The lowest ring of a lighting dome, just above the parts that a camera inspects. It closes the dome and carries its lowest lamps.

In mm, from the line of view and the ring's underside (z 0):

- The dome's round wall, 147 outside, stands on it at z 7. Six bosses in the wall take 2.9 × 13 tapping screws at radius 68.5, every 60° from 15°.
- Twelve sheet feet, 15.6 wide and 0.8 thick, rest on it at z 7, every 30°. Each has a 2.2 × 6.5 tapping screw at radius 70.
- Beside each foot, two narrow tabs hang down to z 6.5. They lie 8.8 to 14.3 off its middle, 74 to 75.5 from the axis.
- The lamps sit at radius 75, z 14, and must light the inspected spot at z −11.
- Nothing may stand out below z 0.
- 60 a year.

The light must get over the ring's inner edge. From the lamp's middle to the spot, the ray passes radius 63.5 at z 10. A bore of 127 with the top at z 7 leaves it 3 mm of room.

Outside, the ring is a twelve-sided prism, 156 across flats, to match the lamps' twelve directions. At its corners, posts rise to z 15.5. Their inner faces lie on a 147.5 circle and centre the dome's wall with 0.25 play.

Between the posts the sides are open for the sheet feet. Pockets down to z 3.5 keep the narrow tabs 3 mm off the floor.

The six dome screws enter from below in counterbores 3 deep, so their heads stay above z 0. The feet's screws cut their own thread in 1.7 pilot holes.

PA12 powder printing makes posts, pockets and holes together, without tooling.

The model, in CadQuery:

```python
"""Dome rim."""

import math
import cadquery as cq

FACETS, FACET = 12, 30
RIM_FLATS, RIM_H, RIM_POST_H, RIM_POST_W, RIM_POCKET_Z = 156, 7, 15.5, 9.6, 3.5
RIM_BORE, RIM_SCREW_R = 127, 68.5
CARRIER_BEND = 1
WIDE_TAB = 15.6
NARROW_TAB = 5.5
TAB_SLIT = 1
WALL_D = 147
WALL_BORE = 141
TOE_SCREW_R = 70
TAPPING_PILOT = 1.7
LOWER_ANGLES = [k * FACET for k in range(FACETS)]
NARROW_X = WIDE_TAB / 2 + TAB_SLIT

apothem = RIM_FLATS / 2
post = apothem * math.tan(math.radians(FACET / 2)) - RIM_POST_W / 2
base = cq.Workplane("XY")
ledge = cq.Workplane("XY", origin=(0, 0, RIM_H))

# A twelve-sided prism with a flat to the front, bored in two steps
rim = (
    cq.Workplane("XY")
    .transformed(rotate=(0, 0, FACET / 2))
    .polygon(FACETS, RIM_FLATS / math.cos(math.radians(FACET / 2)))
    .extrude(RIM_POST_H)
    .edges("|Z")
    .fillet(CARRIER_BEND)
    .cut(ledge.circle((WALL_D + 0.5) / 2).extrude(RIM_POST_H - RIM_H))
    .cut(base.circle(RIM_BORE / 2).extrude(RIM_H))
)

# Gaps between the posts
rim = rim.cut(
    ledge.polarArray((apothem + WALL_BORE / 2) / 2, 0, 360, FACETS)
    .rect(apothem - WALL_BORE / 2, 2 * post)
    .extrude(RIM_POST_H - RIM_H)
)

# Pockets for the narrow tabs, a pair on each facet
pocket_x = NARROW_X + NARROW_TAB / 2
pocket_y = -(apothem + WALL_D / 2) / 2
pockets = (
    cq.Workplane("XY", origin=(0, 0, RIM_POCKET_Z))
    .pushPoints([(pocket_x, pocket_y), (-pocket_x, pocket_y)])
    .rect(NARROW_TAB + 0.8, apothem - WALL_D / 2)
    .extrude(RIM_H - RIM_POCKET_Z)
)
for angle in LOWER_ANGLES:
    rim = rim.cut(pockets.rotate((0, 0, 0), (0, 0, 1), angle))

# Screw holes, counterbored from below, and pilots for the toe screws
screws = base.polarArray(RIM_SCREW_R, FACET / 2 - 90, 360, FACETS // 2)
rim = (
    rim.cut(screws.circle(3.4 / 2).extrude(RIM_H))
    .cut(screws.circle(6.2 / 2).extrude(3))
    .cut(base.polarArray(TOE_SCREW_R, 0, 360, FACETS).circle(TAPPING_PILOT / 2).extrude(RIM_H))
)

result = rim
```
